A battery that keeps a robot's position count has to be changed every two years or so, without opening the sealed compartment's main cover. That cover has a window 42 mm wide and 46 mm high; from its centre, two M3 threads lie 31 mm to each side. They go right through the cover, which is 3.04 mm sheet, into the compartment. Close the window against dust and damp on a 3 mm foam gasket, squeezed to 2 mm, and carry the 60 g battery, 36 × 40 × 34 mm, which is stuck to the inner side and comes out with the part. 1,500 robots a year.

The fitter should undo two screws and have the battery in hand, so the lid is also the battery's carrier. A flat piece is enough: 3.04 mm S235, laser-cut and powder-coated.

The body is 50 × 62 mm. It overlaps the window by 4 mm at the sides and 8 mm at top and bottom, which is the land for the foam. The screws lie outside that land, so each side has an ear, 20 mm wide at its root and 12 at its tip, that reaches 38 mm from the centre. That keeps the screw holes clear of the land without making the whole lid wider. Their threads still open into the compartment, so the gasket has the same ears, with a hole for each screw, and the screws go in with low-strength thread locker, which closes the threads. It is renewed at each change of battery.

Two screws at mid-height have to press foam 31 mm above and below them. At 3 mm the sheet is stiff enough to do so without bowing. Only the foam resists the screws, so the fitter gives each of them two turns past first touch: at 0.5 mm a turn, that is the 1 mm of squeeze. The battery has 3 mm to spare all round as it passes the window.

The part in FreeCAD (millimetres):

```python
"""Battery lid.

x runs across the window and y up; the window's centre is at (261, 474).
The outer face lies on z = 0, and the inner one, which carries the battery, on z = 3.04.
"""

import math
import FreeCAD as App
import Part
from FreeCAD import Vector

CLEARANCE = {3: 3.4}
SHEET_T = 3.04


def corners(points, radius=0):
    """The outline of a polygon; a point's third number, or else radius, rounds its corner."""
    arcs = []
    for before, p, after in zip(points[-1:] + points[:-1], points, points[1:] + points[:1]):
        corner = Vector(p[0], p[1], 0)
        a = (Vector(before[0], before[1], 0) - corner).normalize()
        b = (Vector(after[0], after[1], 0) - corner).normalize()
        r = p[2] if len(p) > 2 else radius
        half = a.getAngle(b) / 2
        start = corner + a * (r / math.tan(half))
        middle = corner + (a + b).normalize() * (r / math.sin(half) - r)
        end = corner + b * (r / math.tan(half))
        arcs.append((start, middle, end))
    edges = []
    for arc, after in zip(arcs, arcs[1:] + arcs[:1]):
        edges.append(Part.Arc(*arc).toShape())
        edges.append(Part.LineSegment(arc[2], after[0]).toShape())
    return Part.Wire(edges)


BATTERY_LID_BOLTS = [(230, 474), (292, 474)]
BATTERY_LID = corners([(236, 443), (286, 443), (286, 464, 2), (299, 468), (299, 480), (286, 484, 2), (286, 505), (236, 505), (236, 484, 2), (223, 480), (223, 468), (236, 464, 2)], 4)

piece = Part.Face(BATTERY_LID).extrude(Vector(0, 0, SHEET_T))
for x, y in BATTERY_LID_BOLTS:
    piece = piece.cut(Part.makeCylinder(CLEARANCE[3] / 2, SHEET_T + 2, Vector(x, y, -1)))

result = piece
Part.show(result)
```
